The front bearing of a servo motor lies in an open boss, and this part must hold its outer ring down. Measure from the bearing's upper face, z = 0, upward into the motor.

The bearing is 52 mm outside; its outer ring's face begins at 44.4 mm diameter, and the inner parts turn. The boss ends 0.2 mm below the bearing's face. Four M4 x 25 screws come up through the boss on a 60 mm circle at 45°, and their tips end at z = 4. Two 3 mm pins stand on the same circle at 90° and 270°, up to z = 2.8. A rotating ring begins at z = 6, and the windings begin at radius 36.7. A 31 mm shaft collar passes through the middle.

Up to 196 N pushes the bearing upward. Dry and warm, with no access after assembly. 10,000 wanted yearly.

The screws arrive from the far side, so this plate has to be its own nut. I blank it from 4 mm mild steel, then drill and tap it. Four millimetres give the M4 screws about five turns of thread, end flush with their tips and leave 2 mm to the rotating ring.

The bore is 44 mm, so the plate covers the outer ring's whole face and stays off the turning parts. The outside is 68 mm, which leaves 2 mm of metal beyond the M4 threads and 2.7 mm to the windings.

Because the boss lies 0.2 mm lower than the bearing, the screws pull the plate onto the ring and keep it clamped. The two pin holes are 3.2 mm: loose enough to drop on by hand, close enough to line the threads up with screws that nobody can see from this side. Zinc plating keeps rust out of the bearing.

CAD program (CadQuery, mm):

```python
"""Bearing retainer."""

import cadquery as cq

RELIEF_D = 44
RETAINER_D = 68
RETAINER_T = 4
RETAINER_PCD = 60
RETAINER_PIN_HOLE = 3.2

retainer = (
    cq.Workplane("XY")
    .circle(RETAINER_D / 2)
    .circle(RELIEF_D / 2)
    .polarArray(RETAINER_PCD / 2, 45, 360, 4)
    .circle(4 / 2)
    .polarArray(RETAINER_PCD / 2, 90, 360, 2)
    .circle(RETAINER_PIN_HOLE / 2)
    .extrude(RETAINER_T)
)

result = retainer
```
